- The drum is the rotating housing of a wheel hub. It joins two end caps, two roller plates and a ring gear.
- Datum: z = 0 at mid-length; the caps seat at z = ±23.5.
- Cap spigots: 107.95 mm inboard, 109.95 mm outboard, each 4.8 mm long with an O-ring 2.2 mm from the seat.
- Ring gear: steel, 109.59 mm outside, z = 2.5 to 18.5, fitted from outboard. Three 3 mm radial pins at z = 5.5, at 20°, 140° and 260°, key it. They are pressed in from outside with retaining compound, which seals their holes; their heads, 5 mm across, stand 1 mm proud of the drum.
- Each end, on a 117 mm circle: six M4 from 15°, six M3 from 45°, one 3 mm dowel at 60°. The inboard pattern is the outboard one turned over about the 0° line.
- Inside, a rotor 102 mm across; outside, rollers at 64 mm radius.
- Peak torque 30 N m. Splashed. 400 a year.

Rollers outside and rotor inside leave a ring between 51 and 64 mm radius. The drum is 124 mm outside, 2 mm under the rollers, with a main bore of 108 mm. That leaves a wall of 8 mm at the inboard end and 7 mm at the outboard end for the threads. It is turned from aluminium tube, bores and outside in one chucking, so that both caps and the gear run true.

The bore grows toward the outboard end. A 0.75 mm shoulder at z = 2.5 stops the ring gear. Its seat is 109.5 mm, a press of 0.09 mm. Warmed by 100 K the drum opens 0.25 mm, and the gear drops in. The last 5 mm are 110 mm, so the gear passes without scoring the O-ring's land.

Three radial holes take the pins, which carry torque if heat loosens the press. Chamfers of 0.7 mm at the mouths lead the O-rings in. The surface is black anodised.

The part in CadQuery (millimetres):

```python
"""Drum."""

import math
import cadquery as cq

PLATE_AT = 23.5
DRUM_D, DRUM_BORE, DRUM_SEAT = 124, 108, 109.5
DRUM_LAND, DRUM_LAND_L = 110, 5  # the outer O-ring's land, wider than the ring gear that passes it
DRUM_PCD = 117
PLATE_SCREW_TURN, CAP_SCREW_TURN, DOWEL_TURN = 15, 45, 60
PLATE_THREAD_DEEP, CAP_THREAD_DEEP = 9.5, 7.5
DOWEL_D, DOWEL_L, DOWEL_IN = 3, 10, 3.5
GEAR_AT = 8.5
RING_COLLAR = 6
RING_PIN_AT, RING_PIN_TURNS = GEAR_AT - RING_COLLAR / 2, (20, 140, 260)  # their heads lie under the rollers, clear of them


def polar(r, angle):
    return r * math.cos(math.radians(angle)), r * math.sin(math.radians(angle))


def revolved(corners):
    """A round piece about the z axis: corners are (diameter, z)."""
    return cq.Workplane("XZ").polyline([(d / 2, z) for d, z in corners]).close().revolve(360, (0, 0), (0, 1))


def blind_hole(d, depth, tap_drill=None, extra=0.0):
    """The room of a blind hole going down from z = 0, with the drill's point; a thread's pilot runs on by extra."""
    pilot = tap_drill or d
    point = pilot / 2 / math.tan(math.radians(70))
    step = [(d, -depth), (pilot, -depth), (pilot, -depth - extra)] if tap_drill else [(d, -depth)]
    return revolved([(0, 0), (d, 0), *step, (0, -depth - extra - point)])


PITCH = {3: 0.5, 4: 0.7, 5: 0.8, 8: 1.25}


def tapped_hole(d, depth):
    return blind_hole(d, depth, d - PITCH[d], 3 * PITCH[d])


def hole_circle(hole, turn):
    """Six of a hole on the pitch circle of the outboard face."""
    return (
        cq.Workplane("XY", origin=(0, 0, PLATE_AT))
        .polarArray(DRUM_PCD / 2, turn, 360, 6)
        .eachpoint(lambda loc: hole.val().moved(loc), useLocalCoordinates=True)
    )


DRUM_SECTION = [(DRUM_BORE, -PLATE_AT), (DRUM_D, -PLATE_AT), (DRUM_D, PLATE_AT), (DRUM_LAND, PLATE_AT),
                (DRUM_LAND, PLATE_AT - DRUM_LAND_L), (DRUM_SEAT, PLATE_AT - DRUM_LAND_L - 1), (DRUM_SEAT, GEAR_AT - RING_COLLAR), (DRUM_BORE, GEAR_AT - RING_COLLAR)]

plate_hole, cap_hole, dowel_hole = tapped_hole(4, PLATE_THREAD_DEEP), tapped_hole(3, CAP_THREAD_DEEP), blind_hole(DOWEL_D, DOWEL_IN)
holes = (
    hole_circle(plate_hole, PLATE_SCREW_TURN)
    .add(hole_circle(cap_hole, CAP_SCREW_TURN))
    .add(dowel_hole.translate((*polar(DRUM_PCD / 2, DOWEL_TURN), PLATE_AT)))
)

drum = (
    revolved(DRUM_SECTION)
    .faces("<Z or >Z").edges(cq.selectors.RadiusNthSelector(-1)).chamfer(0.3)
    .faces("<Z").edges(cq.selectors.RadiusNthSelector(0)).chamfer(0.7)
    .faces(">Z").edges(cq.selectors.RadiusNthSelector(0)).chamfer(0.7)
)
# the inboard side is the outboard side turned over
drum = drum.cut(holes).cut(holes.rotate((0, 0, 0), (1, 0, 0), 180))

ring_pin = cq.Workplane("YZ", origin=(DRUM_PCD / 2, 0, RING_PIN_AT)).circle(DOWEL_D / 2).extrude(DOWEL_L / 2, both=True)
for turn in RING_PIN_TURNS:
    drum = drum.cut(ring_pin.rotate((0, 0, 0), (0, 0, 1), turn))

result = drum
```
